The front axle of a field rover rocks about a central shaft. It is a beam of two parallel bars, 78 mm apart, and this part is the front one.

Positions from the shaft's centre, in mm:
- A fixed 32 mm tube around the shaft passes through; the bar rocks about it by ±12.3°.
- A flange bearing sits on the front face, held by M12 rods at ±49.5.
- M8 damper pins at ±225.
- Plates that carry the wheels close the beam at ±273.
- Worst case: one wheel, 355 out, carries 1,570 N, half of it on this bar, while a rubber stop holds the beam down at 107 on the same side. Allow three times this for shocks.
- Stones, mud, water; hands reach the edges.

Ten a year.

The worst bending is at the rubber stop: 785 N × (355 − 107) mm = 195 N m. A section of 8 × 50 mm has 3,333 mm³, which gives 58 MPa, or 175 MPa with the threefold shock. That is half the yield of S355.

Standing the bar on edge puts the steel where it bends, and every hole lies on the centreline, where it costs least. The 34 mm centre hole clears the fixed tube by 1 mm all round. With both wheels loaded equally, the section there sees about 52 MPa.

The holes are 13 mm for the rods and 8.5 mm for the damper pins. Three more 8.5 mm holes a side, at 135, 165 and 195 mm, are left open.

The bar is laser-cut to 546 mm with square ends that butt against the wheel plates for welding. At this length it is chamfered rather than tumbled, then zinc-plated with the finished beam.

The part in build123d (millimetres):

```python
"""Front bar."""

from build123d import *

FRONT_X = 355
AXLE_SHOULDER = -72
CARRIER_PLATE = 10
BAR_T = 8
BAR_H = 50
BAR_HALF = FRONT_X + AXLE_SHOULDER - CARRIER_PLATE
BAR_HOLE, BAR_HOLES = 8.5, (135, 165, 195, 225)
FLANGE_PITCH = 99
THRUST_SPACER = (26, 32)
SIDES = (1, -1)


def both(points):
    """The points and their mirror images across x = 0."""
    return [(s * x, *rest) for x, *rest in points for s in SIDES]


def shape(points, radius=0):
    """A polygon; radius rounds all its corners, and a third number rounds that corner alone."""
    with BuildSketch(mode=Mode.PRIVATE) as s:
        flat = [p[:2] for p in points]
        turn = sum(a[0] * b[1] - a[1] * b[0] for a, b in zip(flat, flat[1:] + flat[:1]))
        Polygon(*(flat if turn > 0 else flat[::-1]), align=None)
        for x, y, *r in points:
            if r or radius:
                fillet(s.vertices().sort_by_distance((x, y, 0))[0], r[0] if r else radius)
    return s.sketch


def panel(x0, x1, y0, y1, radius=2):
    return shape([(x0, y0), (x1, y0), (x1, y1), (x0, y1)], radius)


def window(x, y, length, width, radius=1):
    return panel(x - length / 2, x + length / 2, y - width / 2, y + width / 2, radius)


BAR_PIVOT_HOLES = [(0, 0, THRUST_SPACER[1] + 2)] + both([(FLANGE_PITCH / 2, 0, 13)])
outline = window(0, 0, 2 * BAR_HALF, BAR_H, 0)
thickness = BAR_T
holes = BAR_PIVOT_HOLES + both([(x, 0, BAR_HOLE) for x in BAR_HOLES])
cuts = ()

with BuildPart() as p:
    with BuildSketch():
        add(outline)
        for x, y, d in holes:
            with Locations((x, y)):
                Circle(d / 2, mode=Mode.SUBTRACT)
        for cut in cuts:
            add(cut, mode=Mode.SUBTRACT)
    extrude(amount=thickness)

result = p.part
```
